- Road wheel body for a small robot car; it carries a separate rubber tyre.
- Datum: the wheel's mid-plane on its axis, outward positive.
- Drive shaft: plastic, 5.4 mm in diameter with flats 3.6 mm apart, tip at -10.6 mm. The flats begin at -18.6 mm. The wheel must push on and pull off by hand, without a screw, and stop at the tip.
- Gearbox face at -19.2 mm. Screw heads stand at -14.7 mm, between radii of 19 and 26 mm.
- Tyre: 66 mm outside, two beads that measure 47.2 mm inside when relaxed, each 2.2 mm wide, 23 mm over their outer sides. They must not creep sideways.
- Load 2 N; torque 0.17 N m when blocked.
- Indoors, light in weight.
- Quantity: 40,000 a year.

The push fit decides most of the hub. ABS is stiff, and soft enough to give a little under crush ribs, and the volume suits a mould.

The socket is 6 mm deep and slightly larger than the shaft. Two narrow lands, 5.32 mm across, centre the shaft, and a rib on each flat bites 0.05 mm. Small contacts keep the force manageable by hand, about 50 N as an estimate to be tested. The socket's floor stops the shaft. The 11.25 mm hub ends at -16.6 mm, 2.6 mm short of the gearbox.

The barrel is 48.8 mm in diameter, so it stretches the beads by 3 %. Lips of 52 mm hold them in. Two mould slides form this bed. At 26.8 mm wide, the rim clears the screw heads by 1.3 mm.

Five spokes, 1.8 mm thick, save weight against a full disc. A thin rib behind each one stiffens it against side knocks.

CAD program (build123d, mm):

```python
"""Rim."""

from math import cos, degrees, hypot, radians, sin, tan
from build123d import *

DRAFT, FINE_DRAFT = 1, 0.6
ABOVE = (Align.CENTER, Align.CENTER, Align.MIN)
RUN_PLAY, END_PLAY, LEAD_IN = 0.2, 0.1, 0.3
SHAFT_FLATS = 3.6
RIM_WIDE, LIP_D, LIP_THICK, LIP_ROOT, LIP_EDGE = 26.8, 52, 1.6, 1.9, 0.9
BARREL_D, BARREL_BORE, BARREL_MOUTH = 48.8, 46, 47
STAR_HIGH, STAR_LOW, STAR_THICK = 12.6, 9.8, 1.8
SPOKES, SPOKE_TIP_WIDE, SPOKE_CROTCH_R, SPOKE_FILLET = 5, 3.6, 10.4, 2.5
DIMPLE_R, DIMPLE_D, DIMPLE_DEEP = 15.5, 1.6, 0.5
LEDGE_BORE, LEDGE_TOP, LEDGE_THICK = 43.4, 8.6, 1.2
DISH_D, DISH_FLOOR_D, DISH_FLOOR, DISH_WALL = 17.4, 15.6, 5.2, 1.6
HUB_CAP_D, HUB_CAP_TOP = 9, 9.8
RIB_THICK, RIB_FOOT = 1.1, 1.6
HUB_D, OVER_HUB, SOCKET_D, SOCKET_FLATS, SOCKET_DEEP = 11.25, 30, 5.45, 3.65, 6  # socket for the TT gearmotor shaft; only its lands and ribs grip
HUB_CORE_D = 3.5  # leaves a shoulder of 6 mm2 under the shaft's end
LAND_D, CRUSH_D, CRUSH_BITE, CRUSH_LEAD = 5.32, 0.6, 0.05, 1  # the wheel goes on and comes off with about 50 N
HUB_END = RIM_WIDE / 2 - OVER_HUB


def polar(r, angle):
    return r * cos(radians(angle)), r * sin(radians(angle))


def flatted(d, flats):
    """A circle with two flats, which look along Y."""
    with BuildSketch() as section:
        Circle(d / 2)
        Rectangle(2 * d, flats, mode=Mode.INTERSECT)
    return section.sketch


def star_level(r):
    """Height of the spokes' face, which falls from the dish to the barrel."""
    return STAR_HIGH + (STAR_LOW - STAR_HIGH) * (r - DISH_D / 2) / ((BARREL_BORE - DISH_D) / 2)


face, reach = RIM_WIDE / 2, (BARREL_BORE + BARREL_D) / 4
dish_back, dish_out = DISH_FLOOR - DISH_WALL, DISH_D / 2 + DISH_WALL
with BuildPart() as rim:
    # Star, dish and hub
    with BuildSketch(Plane.XZ) as web:
        Polygon((0, HUB_END), (HUB_D / 2, HUB_END), (HUB_D / 2 + (dish_back - HUB_END) * tan(radians(FINE_DRAFT)), dish_back), (DISH_FLOOR_D / 2 + DISH_WALL, dish_back),
                (dish_out, star_level(dish_out) - STAR_THICK), (reach, star_level(reach) - STAR_THICK), (reach, star_level(reach)), (DISH_D / 2, STAR_HIGH),
                (DISH_FLOOR_D / 2, DISH_FLOOR), (HUB_CAP_D / 2 + RUN_PLAY, DISH_FLOOR), (HUB_CAP_D / 2, HUB_CAP_TOP), (0, HUB_CAP_TOP), align=None)
        fillet([v for v in web.vertices() if 0 < v.X < DISH_D / 2 + END_PLAY and v.Y > dish_back + END_PLAY], LIP_EDGE)
    revolve(axis=Axis.Z)
    with BuildSketch() as star:
        tip = degrees(SPOKE_TIP_WIDE / 2 / reach)
        Polygon(*[polar(r, 360 * k / SPOKES + at) for k in range(SPOKES) for r, at in ((reach, -tip), (reach, tip), (SPOKE_CROTCH_R, 180 / SPOKES))], align=None)
        fillet([v for v in star.vertices() if hypot(v.X, v.Y) < reach - 1], SPOKE_FILLET)
    extrude(amount=OVER_HUB, both=True, mode=Mode.INTERSECT)
    with Locations((0, 0, star_level(DIMPLE_R) - DIMPLE_DEEP)), PolarLocations(DIMPLE_R, SPOKES):
        Cylinder(DIMPLE_D / 2, STAR_THICK, align=ABOVE, mode=Mode.SUBTRACT)
    # A rib behind each spoke
    with BuildPart(mode=Mode.PRIVATE) as rib:
        with BuildSketch(Plane.XZ):
            inner = (DISH_D + DISH_FLOOR_D) / 4 + DISH_WALL / 2
            Polygon((HUB_D / 2 - 1, RIB_FOOT), (reach, RIB_FOOT), (reach, star_level(reach) - STAR_THICK / 2), (inner, STAR_HIGH - STAR_THICK / 2), (inner, DISH_FLOOR - DISH_WALL / 2), (HUB_D / 2 - 1, DISH_FLOOR - DISH_WALL / 2), align=None)
        extrude(amount=RIB_THICK, both=True)
        with BuildSketch(Plane.XY.offset(RIB_FOOT)):
            Rectangle(2 * LIP_D, RIB_THICK)
        extrude(amount=face, taper=-DRAFT, mode=Mode.INTERSECT)
    with PolarLocations(0, SPOKES):
        add(rib.part)
    # Barrel with a lip at each side for the tyre's beads, and the ledge that the spokes end on
    with BuildSketch(Plane.XZ) as barrel:
        lip = [(BARREL_D / 2, face - LIP_ROOT), (LIP_D / 2, face - LIP_THICK), (LIP_D / 2, face), (BARREL_MOUTH / 2, face)]
        ledge = [(BARREL_BORE / 2, LEDGE_TOP), (LEDGE_BORE / 2, LEDGE_TOP), (LEDGE_BORE / 2, LEDGE_TOP - LEDGE_THICK), (BARREL_BORE / 2, LEDGE_TOP - LEDGE_THICK)]
        Polygon(*lip, *ledge, *[(r, -z) for r, z in lip[::-1]], align=None)
        ends = barrel.vertices().group_by(Axis.Y)
        fillet(ends[0] + ends[-1], LIP_EDGE)
    revolve(axis=Axis.Z)
    # Socket with a lead-in
    socket = flatted(SOCKET_D, SOCKET_FLATS)
    extrude(Plane.XY.offset(HUB_END) * socket, amount=SOCKET_DEEP, mode=Mode.SUBTRACT)
    chamfer(rim.faces().sort_by(Axis.Z)[0].inner_wires()[0].edges(), LEAD_IN)
    # The shaft is centred by a narrow land on each round side, and gripped by a crush rib on each flat
    with BuildSketch(Plane.XY.offset(HUB_END + CRUSH_LEAD)):
        Rectangle(SOCKET_D + CRUSH_D, CRUSH_D)
        Circle(LAND_D / 2, mode=Mode.SUBTRACT)
    extrude(amount=SOCKET_DEEP - CRUSH_LEAD)
    rib_pitch = SHAFT_FLATS + CRUSH_D - 2 * CRUSH_BITE
    with Locations((0, 0, HUB_END + CRUSH_LEAD)), GridLocations(0, rib_pitch, 1, 2):
        Cone(CRUSH_D / 6, CRUSH_D / 2, CRUSH_LEAD, align=ABOVE)
    with Locations((0, 0, HUB_END + 2 * CRUSH_LEAD)), GridLocations(0, rib_pitch, 1, 2):
        Cylinder(CRUSH_D / 2, SOCKET_DEEP - 2 * CRUSH_LEAD, align=ABOVE)
    # Above the shoulder that stops the shaft's end, the hub is cored out
    with BuildSketch(Plane.XY.offset(HUB_END + SOCKET_DEEP)):
        Circle(HUB_CORE_D / 2)
    extrude(amount=HUB_CAP_TOP - STAR_THICK - HUB_END - SOCKET_DEEP, taper=FINE_DRAFT, mode=Mode.SUBTRACT)

result = rim.part
```
